In a small servo's gear train this wheel must take its drive from below the top of a fixed round hood, 5.8 mm across, that stands on its own axis. Heights in mm from the hood's top: it is fixed to a pinion whose 10 teeth of module 0.3, shifted +0.4, are turned down to 3.5 across from 0.2 to 1.7; the driver, with 10 such teeth from -3.4 to -1.85, is 7.05 away. On the driver's axis a larger wheel turns below -3.4 and a 4.44 pinion above -1.2. The load is 22 mN m at stall, at up to 1,260 rpm without load, with 0.2 of end float on each gear, and 50,000 are made a year.

The seat is above the hood and the driver beside it, so the wheel becomes a bell: a web on the pinion, a sleeve round the hood, and teeth at the open rim. It is turned and bored from that end, then broached and hobbed, in free-cutting brass C360.

- Sleeve: bored 6.2 mm, which leaves 0.2 mm round the hood, and 7.8 mm outside. That is below the teeth's root, so the hob passes.
- Teeth: 2 x 7.05 / 0.3 - 10 = 37, on a 1.0 mm face from -2.8 to -1.8. This keeps 0.6 mm from the gears above and below, enough for their float.
- Strength: 22 / 5.55 = 4.0 N on 0.95 mm of engaged face gives about 40 MPa at the tooth root.
- Web: 1.5 mm thick, filling the seat. Its toothed bore is 0.03 mm tight on the pinion's tips.

The part in CadQuery (millimetres):

```python
"""Second wheel. z = 0 is its open rim, 2.8 below the hood's top."""

import math
import cadquery as cq

LEAD_IN = 0.3


class Gear:
    """Involute spur teeth."""

    module, pressure = 0.3, 20

    def __init__(self, teeth, shift, backlash=0):
        self.teeth, self.shift, self.backlash = teeth, shift, backlash

    @property
    def pitch_d(self):
        return self.module * self.teeth

    @property
    def tip_d(self):
        return self.pitch_d + 2 * self.module * (1 + self.shift)

    @property
    def root_d(self):
        return self.pitch_d - 2 * self.module * (1.25 - self.shift)

    @property
    def base_d(self):
        return self.pitch_d * math.cos(math.radians(self.pressure))

    def flank(self, d):
        """The angle, in radians, from a tooth's middle to its flank at diameter d."""
        pressure, roll = math.radians(self.pressure), math.acos(min(self.base_d / d, 1))
        thickness = self.module * (math.pi / 2 + 2 * self.shift * math.tan(pressure)) - self.backlash
        return thickness / self.pitch_d + math.tan(pressure) - pressure - math.tan(roll) + roll


class Idler:
    def __init__(self, pinion, wheel, seat_d, seat_l, pilot_d, wheel_w):
        self.pinion, self.wheel = pinion, wheel
        self.seat_d, self.seat_l, self.pilot_d, self.wheel_w = seat_d, seat_l, pilot_d, wheel_w


SHIFT = 0.4
EARLY_BACKLASH = 0.05  # the three fast meshes run free wherever the moulded pin centres fall
SECOND_WHEEL = Gear(37, -SHIFT, EARLY_BACKLASH)
SECOND_PINION = Gear(10, SHIFT)
PRESS = 0.03
FLANK_PLAY = 0.02
MOUTH_ANGLE = 120
SECOND = Idler(SECOND_PINION, SECOND_WHEEL, seat_d=3.5, seat_l=1.5, pilot_d=2.85, wheel_w=1.0)
BELL_D, BELL_BORE, BELL_H = 7.8, 6.2, 4.5  # the second wheel reaches down round the hood, to 0.4 over the first wheel at the end of its float


def polar(d, angle):
    """The point at diameter d and an angle in radians."""
    return (d / 2 * math.cos(angle), d / 2 * math.sin(angle))


def teeth_outline(gear, tip_d=None):
    """A gear's section, with a tooth on +x; tip_d tops the teeth."""
    tip_d, start_d = tip_d or gear.tip_d, max(gear.base_d, gear.root_d - 0.02)
    diameters = [start_d + (tip_d - start_d) * (k / 5) ** 1.5 for k in range(6)]
    pitch, foot = 2 * math.pi / gear.teeth, gear.flank(start_d)
    outline = cq.Workplane("XY").moveTo(*polar(gear.root_d, -foot))
    for tooth in range(gear.teeth):
        middle = tooth * pitch
        lower = [polar(d, middle - gear.flank(d)) for d in diameters]
        upper = [polar(d, middle + gear.flank(d)) for d in reversed(diameters)]
        outline = (
            outline.lineTo(*lower[0])
            .spline(lower[1:], includeCurrent=True)
            .threePointArc(polar(tip_d, middle), upper[0])
            .spline(upper[1:], includeCurrent=True)
            .lineTo(*polar(gear.root_d, middle + foot))
            .threePointArc(polar(gear.root_d, middle + pitch / 2), polar(gear.root_d, middle + pitch - foot))
        )
    return outline.close()


def seat_teeth(idler):
    """The spaces of a wheel's bore, a little wider than the pinion's teeth that enter them."""
    return Gear(idler.pinion.teeth, idler.pinion.shift, -FLANK_PLAY)


def mouth_depth(diameter):
    """How far a countersink's point lies under its rim."""
    return diameter / 2 / math.tan(math.radians(MOUTH_ANGLE / 2))


def wheel_bore(idler, height):
    """The wheel's toothed bore, tight on the tips of the pinion's seat, and countersunk on top, where the pinion enters."""
    depth = mouth_depth(idler.seat_d - idler.pilot_d / 2)
    mouth = cq.Solid.makeCone(idler.pilot_d / 4, idler.seat_d / 2, depth, cq.Vector(0, 0, height - depth))
    return (
        teeth_outline(seat_teeth(idler), idler.seat_d - PRESS)
        .extrude(height)
        .union(cq.Workplane("XY").circle(idler.pilot_d / 2).extrude(height))
        .union(cq.Workplane(obj=mouth))
    )


wheel = (
    teeth_outline(SECOND.wheel)
    .extrude(SECOND.wheel_w)
    .union(cq.Workplane("XY").circle(BELL_D / 2).extrude(BELL_H))
    .faces(">Z")
    .edges()
    .chamfer(LEAD_IN)
    .cut(cq.Workplane("XY").circle(BELL_BORE / 2).extrude(BELL_H - SECOND.seat_l))
    .cut(wheel_bore(SECOND, BELL_H))
)

result = wheel
```
